At the rear of a folding chair's seat, a cross rod carries the load into two uprights and slides along them when the chair folds. From the chair's middle, each seat rail reaches from 164.6 to 189.6 mm and has a 12.2 mm hole. Each upright's inner face is at 192, with a groove 12.5 mm wide whose floor is at 206. The rod is pushed in from one side through a 12.5 mm hole, which is then plugged level with the groove's floor. Each end carries up to 1,760 N and travels 161 mm. The wood is bare, and rain reaches everything; rust stains aren't allowed. One a chair, 5,000 a year.

A single rod through both rails stays square to the grooves, where two short pins could cock. Bright stainless 304 bar of 12 mm fits holes and grooves without turning. It is sawn, chamfered and passivated.

At 411 mm long it stops 0.5 mm short of each groove's floor, so it can't rub on both or wander out. Less the 0.5 mm chamfer, 13 mm bears in each groove: 1,760 / (12 x 13) = 11 MPa on the wood. The load's centre is 8.9 mm outside the rail, which gives 16 Nm and 92 MPa at the rail's face, but the moment grows further inside the rail. At worst the rail pushes at the middle of its thickness, 21.4 mm from the load's centre: 38 Nm and 222 MPa, over the 200 MPa or so at which annealed 304 yields. So the bar must be ordered cold-drawn, with a proof stress of at least 350 MPa. The chamfers help the rod find the second rail and keep sharp corners off the groove walls.

CAD program (OpenSCAD, mm):

```openscad
// Guide rod, along Z: its right end is on z = 0, and the chair's middle is at z = -ROD_L / 2.

$fn = 96;

FRAME_W = 430;  // over the outer faces of the uprights
LEG_T = 23;
GROOVE_DEPTH = 14;
ROD_D = 12;
ROD_CHAMFER = 0.5;
ROD_PLAY = 0.5;  // over the floor of each groove
LONG_X = FRAME_W / 2 - LEG_T;
ROD_L = 2 * (LONG_X + GROOVE_DEPTH - ROD_PLAY);

module rod() {
    rotate_extrude()
        polygon([
            [0, -ROD_L],
            [ROD_D / 2 - ROD_CHAMFER, -ROD_L],
            [ROD_D / 2, -ROD_L + ROD_CHAMFER],
            [ROD_D / 2, -ROD_CHAMFER],
            [ROD_D / 2 - ROD_CHAMFER, 0],
            [0, 0]
        ]);
}

rod();
```
